Where a painting robot's hand leaves the forearm, grease must stay in and solvent out. This part holds the lip seal there. Dimensions are in mm, measured forward from the gear case's front face.

- The case's roller bearing, 120 across, stands 2 proud of that face and is concentric with the seal's shaft.
- Six M4 threads evenly on a 136 circle, the first at 15° above horizontal on the right, seen from the front.
- Lip seal 80 × 100 × 10, to be pressed in. It must lie between 5 and 16.
- The hand swings 115° each way close in front. At 16 from the face nothing may reach beyond 113 across.
- A straight driver of under 8 passes forward from the case at 77 from the axis: left, right and on top.
- The only load is the seal's press fit.
- Make 150 a year.

The hand's sweep decides the outside. A plain cylinder wide enough for the M4 screws would be struck, so the ring is a cone: 170 mm across for the first 5 mm, then falling to 110 mm at its front, 16 mm out.

A recess of 120.04 mm fits over the proud bearing ring and centres the seal to 0.02 mm. It is 2.5 mm deep, so the ring seats on the case and not on the bearing. Flange sealant on that face keeps grease and solvent from passing round the seal. The seal's bore is 100 mm and 10.5 mm deep, with a 92 mm opening in its floor. At the front 5 mm of wall remains round it.

The screw heads are sunk into the cone on floors 7 mm from the case. Three 8 mm holes let the driver through.

All the fits share one axis, so turning suits it. Hollow bar of 6061-T6 saves boring out the middle, and paint protects the outside.

CAD program (build123d, mm):

```python
"""Neck ring, about z, which points forward, with y up. The gear case's front face is at z = -79."""

import math
from typing import NamedTuple
from build123d import *

PITCH = {3: 0.5, 4: 0.7, 5: 0.8, 6: 1, 8: 1.25, 10: 1.5, 12: 1.75, 16: 2, 20: 2.5}
CLEAR = {3: 3.4, 4: 4.5, 5: 5.5, 6: 6.6, 8: 9, 10: 11, 12: 13.5}
SPOT = {4: 8, 5: 10, 6: 12, 8: 15, 10: 18, 12: 21}
HEADS = {  # across, high, key
    "ISO4762": {3: (5.5, 3, 2.5), 4: (7, 4, 3), 5: (8.5, 5, 4), 6: (10, 6, 5), 8: (13, 8, 6), 10: (16, 10, 8), 12: (18, 12, 10)},
    "ISO7380": {4: (7.6, 2.2, 2.5), 5: (9.5, 2.75, 3), 6: (10.5, 3.3, 4), 8: (14, 4.4, 5)},
    "ISO10642": {4: (8.96, 2.48, 2.5), 5: (11.2, 3.1, 3)},
}
SLIP = 0.04  # what the recess is over the bearing's ring
UP = (0, 0, 1)
DOWN = (0, 0, -1)
FAR = (0, 1, 0)
FORE = (1, 0, 0)
AFT = (-1, 0, 0)


def at_x(x):
    return Plane((x, 0, 0), x_dir=FAR, z_dir=FORE)  # sketched in y, z


def at_z(z):
    return Plane((0, 0, z), x_dir=FORE, z_dir=UP)  # sketched in x, y


def about_x(y=0, z=0):
    return Plane((0, y, z), x_dir=FAR, z_dir=FORE)


def polar(radius, angle, centre=(0, 0)):
    return centre[0] + radius * math.cos(math.radians(angle)), centre[1] + radius * math.sin(math.radians(angle))


def ring(pcd, count, clock=0, centre=(0, 0)):
    return [polar(pcd / 2, clock + 360 * k / count, centre) for k in range(count)]


def on(plane, points):
    return [plane.from_local_coords((p[0], p[1], 0)) for p in points]


def revolved(axis, points):
    """A closed profile (diameter, height) turned about the plane's normal."""
    with BuildPart() as solid:
        with BuildSketch(Plane(axis.origin, x_dir=axis.x_dir, z_dir=-axis.y_dir)):
            with BuildLine():
                Polyline([(d / 2, h) for k, (d, h) in enumerate(points) if (d, h) != points[k - 1]], close=True)
            make_face()
        revolve(axis=Axis(axis.origin, axis.z_dir))
    return solid.part


def steps(start, *lands):
    """A stepped line from start: each land is (diameter, where it ends)."""
    return [p for (d, end), begin in zip(lands, [start, *(land[1] for land in lands)]) for p in ((d, begin), (d, end))]


class Holes(NamedTuple):
    """Holes from the points "at", against "up". Kinds: drill, ream and thread go through; blind, dowel and tap end in the drill's point; flat, sink."""

    at: list
    up: tuple
    d: float
    depth: float
    kind: str = "drill"
    pitch: float = 0
    under: float = 0  # reamed so much smaller, for a pressed pin

    @property
    def lead(self):
        return self.pitch or PITCH[self.d]

    @property
    def middle(self):
        return sum(self.at, Vector()) / len(self.at)

    @property
    def pilot(self):
        """Diameter and full depth of the drilled hole."""
        if self.kind in ("tap", "thread"):
            return round(self.d - self.lead + 0.01, 1), self.depth + 2 * self.lead * (self.kind == "tap")
        if self.kind in ("dowel", "ream"):
            return self.d - (0.2 if self.d < 13 else 0.5), self.depth + 2 * (self.kind == "dowel")
        return self.d, self.depth

    def places(self, lift=0):
        return [Plane(Vector(p) + Vector(self.up) * lift, z_dir=self.up).location for p in self.at]


def cut(*sets):
    """Takes sets of holes out of the part that is being built."""
    for holes in sets:
        drill, deep = holes.pilot
        side = [(holes.d - holes.under, 1), (holes.d - holes.under, -holes.depth)]
        if holes.kind == "sink":
            side = [(holes.d, 1), (holes.d, 0), (holes.d - 2 * holes.depth, -holes.depth)]
        if holes.kind in ("tap", "dowel"):
            side += [(drill, -holes.depth), (drill, -deep)]
        point = 0.3 * drill * (holes.kind in ("tap", "dowel", "blind"))
        with Locations(holes.places()):
            add(revolved(Plane.XY, [(0, 1), *side, (0, side[-1][1] - point)]), mode=Mode.SUBTRACT)


class Screws(NamedTuple):
    """A set of screws: their heads bear at the points "at", and their threads begin grip below."""

    at: list
    up: tuple
    d: int
    length: int
    grip: float
    head: str = "ISO4762"

    def lifted(self, by):
        return [Vector(p) + Vector(self.up) * by for p in self.at]

    def clear(self, depth=0):
        return Holes(self.at, self.up, CLEAR[self.d], depth or self.grip)

    def tapped(self, through=0):
        depth = through or math.ceil(self.length - self.grip + 1.5 * PITCH[self.d])
        return Holes(self.lifted(-self.grip), self.up, self.d, depth, "thread" if through else "tap")

    def sunk(self, depth=0):
        if self.head == "ISO10642":
            across = HEADS[self.head][self.d][0]
            return Holes(self.at, self.up, across, (across - CLEAR[self.d]) / 2 + 0.1, "sink")
        return Holes(self.lifted(depth), self.up, SPOT[self.d], depth, "flat")

    def places(self):
        return self.clear().places()

    def seen_from(self, plane):
        """The same screws in the coordinates of a piece that lies on that plane."""
        return self._replace(at=[plane.to_local_coords(Vector(p)) for p in self.at], up=tuple(plane.to_local_coords(plane.origin + Vector(self.up))))


class Turned(NamedTuple):
    """A turned piece: its outside and its bore as lines (diameter, z) with z rising, and its grooves (floor, from, to)."""

    outside: list
    inside: list = ()
    grooves: list = ()
    chamfer: float = 0.5

    def profile(self):
        """Once round the half section, with the square outside corners chamfered."""
        line = [*self.outside, *reversed(self.inside or [(0, self.outside[0][1]), (0, self.outside[-1][1])])]
        tips, points = [Vector(d / 2, z) for k, (d, z) in enumerate(line) if (d, z) != line[k - 1]], []
        for k, tip in enumerate(tips):
            a, b = tip - tips[k - 1], tips[(k + 1) % len(tips)] - tip
            size = min(self.chamfer, round(0.35 * min(a.length, b.length), 1))
            square = tip.X > 0 and size > 0 and a.normalized().cross(b.normalized()).Z > 0.99
            points += [tip - a.normalized() * size, tip + b.normalized() * size] if square else [tip]
        return [(2 * p.X, p.Y) for p in points]

    def solid(self):
        with BuildPart() as blank:
            add(revolved(Plane.XY, self.profile()))
            for floor, start, end in self.grooves:
                add(revolved(Plane.XY, [(floor, start), (floor + 6, start), (floor + 6, end), (floor, end)]), mode=Mode.SUBTRACT)
        return blank.part


MODULE, BACKLASH = 2, 0.1  # all gears; what a spur gear's teeth are thinned by
SPLINE_MODULE = 0.5
SPLINE_PLAY = 0.02
CASE_FRONT = -79
POCKETS = [(77, 0, 0), (0, 77, 90), (-77, 0, 180), (0, -89, 270)]
POCKET_END = -109
DRIVER_HOLES = Holes(on(at_x(POCKET_END), POCKETS), AFT, 8, CASE_FRONT - POCKET_END)  # for a straight driver, which passes the hand with J4 turned aside
CASE_BORE = 92
J4_BEARING, J4_BEARING_X = (55, 120, 15, 65, 105, 5, 85), -92  # bore, outside, width, inner and outer bolt circle, screw, rollers' circle
J4_FACE = J4_BEARING_X + J4_BEARING[2]
NECK_FRONT, NECK_RIM, NECK_SIZES, NECK_SUNK = -63, -74, (170, 110), 9  # a cone, which the hand's nose sweeps past
J4_SEAL = (80, 100, 10)
NECK_SCREWS = Screws(on(at_x(NECK_FRONT - NECK_SUNK), ring(136, 6, 15)), FORE, 4, 16, NECK_FRONT - NECK_SUNK - CASE_FRONT)


def tooth_gap(teeth, module, backlash):
    """The gap on +x between two involute teeth, 20 degrees."""
    pitch, pressure = module * teeth / 2, math.radians(20)
    base, root, tip = pitch * math.cos(pressure), pitch - 1.25 * module, pitch + 1.15 * module

    def flank(radius, side):
        roll = math.acos(min(base / radius, 1))
        half = (math.pi * module / 2 + backlash) / (2 * pitch) + math.tan(roll) - roll - math.tan(pressure) + pressure
        return polar(radius, side * math.degrees(half))

    start = max(base, root)
    with BuildSketch() as gap:
        with BuildLine():
            for side in (-1, 1):
                if start > root:
                    Line(flank(root, side), flank(start, side))
                for low, high in ((start, pitch), (pitch, tip)):
                    ThreePointArc(flank(low, side), flank((low + high) / 2, side), flank(high, side))
            for radius in (root, tip):
                Line(flank(radius, -1), flank(radius, 1))
        make_face()
    return gap.sketch


def hob(teeth, start, end, module=MODULE, backlash=BACKLASH):
    """Cuts teeth into the part that is being built, one of them on +x."""
    with BuildSketch(at_z(start)) as gaps:
        with PolarLocations(0, teeth, 180 / teeth):
            add(tooth_gap(teeth, module, backlash))
    extrude(gaps.sketch, end - start, dir=UP, mode=Mode.SUBTRACT)


def tip(teeth):
    return MODULE * (teeth + 2)


NECK_RING = Turned([*steps(CASE_FRONT, (NECK_SIZES[0], NECK_RIM)), (NECK_SIZES[1], NECK_FRONT)],
                   steps(CASE_FRONT, (J4_BEARING[1] + SLIP, J4_FACE + 0.5), (CASE_BORE, NECK_FRONT - J4_SEAL[2] - 0.5), (J4_SEAL[1], NECK_FRONT)), chamfer=0.8)
J4_AXIS = about_x()
NECK_HOLES = [NECK_SCREWS.seen_from(J4_AXIS).sunk(NECK_SUNK), NECK_SCREWS.seen_from(J4_AXIS).clear()]
NECK_DRIVER_HOLES = Holes(on(at_z(CASE_FRONT), POCKETS[:3]), DOWN, DRIVER_HOLES.d, NECK_FRONT - CASE_FRONT)
blank = NECK_RING
holes = [*NECK_HOLES, NECK_DRIVER_HOLES]
spline = None
spans = ()

with BuildPart() as piece:
    add(blank.solid())
    cut(*holes)
    for span in spans:
        hob(spline.teeth, *span, SPLINE_MODULE, SPLINE_PLAY)

result = piece.part
```
